- Encloses the live link behind a sputter head in earthed metal against stray plasma. Live parts need 2 mm clearance.
- Datum: the source flange's inner face, z 0; x across, y up, chamber toward -z.
- Head base: a flat earthed back. The power stud leaves it square at (0, -30.6, -86.2), downward and 35° toward the flange. It is 22 long, the first 19 in a 9.05 mm insulating sleeve. M3 threads lie in this back at x -12 and -26, level with the stud.
- Live strap: within x -30 to 5, y -52.5 to -43, z -78 to -47.
- Live pin: 7 across, along z at (-25, -41), ending at z -57. An earthed tube, 14.04 outside, surrounds it from z -13.5 to -44.
- A flat cover at y -57 has M3 holes at (x, z) = (-28, -88.5) and (0, -50).
- High vacuum, 600 V.
- 60 a year.

The housing joins a face tilted by 35°, a tube along z and a flat cover. Milled from one aluminium block, these three lie true to each other without welds, and bare aluminium suits the vacuum.

The block is 45 x 31 x 63. One edge is cut off at the head's angle and lies on the base, with a 9.2 hole for the stud's sleeve.

The room inside is L-shaped, like the strap, and leaves it 2.5 mm at the sides. It opens toward the cover, and corners of 3.5 radius let a 6 mm cutter reach the bottom.

The end wall is 9, because one cover thread sits in it; the other uses the solid corner beside the L.

Two M3 screws hold the housing to the base, with 2.5 mm under their heads. The key reaches them at a slant through the open side. The pin's tube is pressed into a 14 mm bore, 14 long.

The part in CadQuery (millimetres):

```python
"""Strap housing. With its cover and the pin's tube it earths all round the live link, so that no plasma strikes behind the head."""

from math import cos, radians, sin
import cadquery as cq


def polar(radius, angle):
    return (radius * cos(radians(angle)), radius * sin(radians(angle)))


PITCH = {2.5: 0.45, 3: 0.5, 4: 0.7, 5: 0.8, 6: 1, 8: 1.25, 10: 1.5, 12: 1.75}
CORE = {2.5: 2.05, 3: 2.5, 4: 3.3, 5: 4.2, 6: 5, 8: 6.8, 10: 8.5, 12: 10.2}  # tapping drills
CLEAR = {2.5: 2.9, 3: 3.4, 4: 4.5, 5: 5.5, 6: 6.6, 8: 9}
CAP_HEAD = {2.5: (4.5, 2), 3: (5.5, 2.5), 4: (7, 3), 5: (8.5, 4), 6: (10, 5), 8: (13, 6)}  # ISO 4762: head, key
POWER_AT = (-25, -41)
HEAD_TILT, HEAD_AT = 35, (0, 12, -116)  # the target's seat
CATHODE_H = 18
YOKE_T = 5
INSULATOR_T = 12
HEAD_BASE_T = 17
INSULATOR_Z = -CATHODE_H - YOKE_T - INSULATOR_T
HEAD_BACK = INSULATOR_Z - HEAD_BASE_T
STUD_END = HEAD_BACK - 22
STRAP_BOX_X, STRAP_BOX_Y, STRAP_BOX_Z = (-35, 10), (-57, -26), (-93, -30)  # the earthed housing round strap and stud
STRAP_BOX_SCREWS, STRAP_COVER_SCREWS = [(12, 0), (26, 0)], [(-28, -88.5), (0, -50)]
PIN_TUBE_D = 14
PIN_TUBE_Z = (-44, -13.5)
CENTRE = [(0, 0)]
ALONG_Y = cq.Plane.named("XZ")  # sketch x, y = x, z; heights run toward -y


def rod(d, z0, z1, at=CENTRE, on="XY"):
    return cq.Workplane(on).workplane(offset=z0).pushPoints(at).circle(d / 2).extrude(z1 - z0)


def tapped(size, z0, z1, at=CENTRE, on="XY"):
    """Blind threads from z0 to z1, with the core hole two pitches deeper."""
    core_end = z1 + 2 * PITCH[size] * (1 if z1 > z0 else -1)
    return rod(size, z0, z1, at, on).union(rod(CORE[size], z1, core_end, at, on))


def counterbored(size, z0, z1, at=CENTRE, on="XY", deep=None):
    """Clearance holes for ISO 4762 screws whose heads are sunk from z0."""
    head_end = z0 + (deep or size) * (1 if z1 > z0 else -1)
    return rod(CLEAR[size], z0, z1, at, on).union(rod(CAP_HEAD[size][0] + 1, z0, head_end, at, on))


HEAD = cq.Plane(HEAD_AT, xDir=(-1, 0, 0), normal=(0, *polar(1, -HEAD_TILT)))  # z toward the wafer, y toward the flange

(x0, x1), (y0, y1), (z0, z1) = STRAP_BOX_X, STRAP_BOX_Y, STRAP_BOX_Z
left, right, back, front = x0 + 2.5, x1 - 2.5, z0 + 9, PIN_TUBE_Z[0]
floor = POWER_AT[1] + PIN_TUBE_D / 2 + 0.5

room = (
    cq.Workplane("XZ", origin=(0, floor, 0))
    .polyline([(left, front), (left, back), (right, back), (right, -61), (left + 15, -61), (left + 15, front)])
    .close()
    .extrude(floor - y0)
    .edges("|Y and (<X or >X or >Z)")
    .fillet(3.5)
    .edges(cq.selectors.NearestToPointSelector((left + 15, (floor + y0) / 2, -61)))
    .fillet(2)
)

# everything on the head's side of its back face
head_side = cq.Workplane(HEAD).workplane(offset=HEAD_BACK).rect(300, 300).extrude(200)

housing = (
    cq.Workplane("XY", origin=(x0, y0, z0))
    .box(x1 - x0, y1 - y0, z1 - z0, centered=False)
    .edges("|Y")
    .fillet(2)
    .cut(head_side)
    .cut(room)
    .cut(tapped(3, -y0, -y0 - 6, STRAP_COVER_SCREWS, ALONG_Y))
    .cut(rod(PIN_TUBE_D, z1, front - 3, [POWER_AT]))
    .cut(rod(9.2, HEAD_BACK, STUD_END + 6, on=HEAD))
    .cut(counterbored(3, HEAD_BACK - 12, HEAD_BACK, STRAP_BOX_SCREWS, HEAD, deep=9.5))
)

result = housing
```
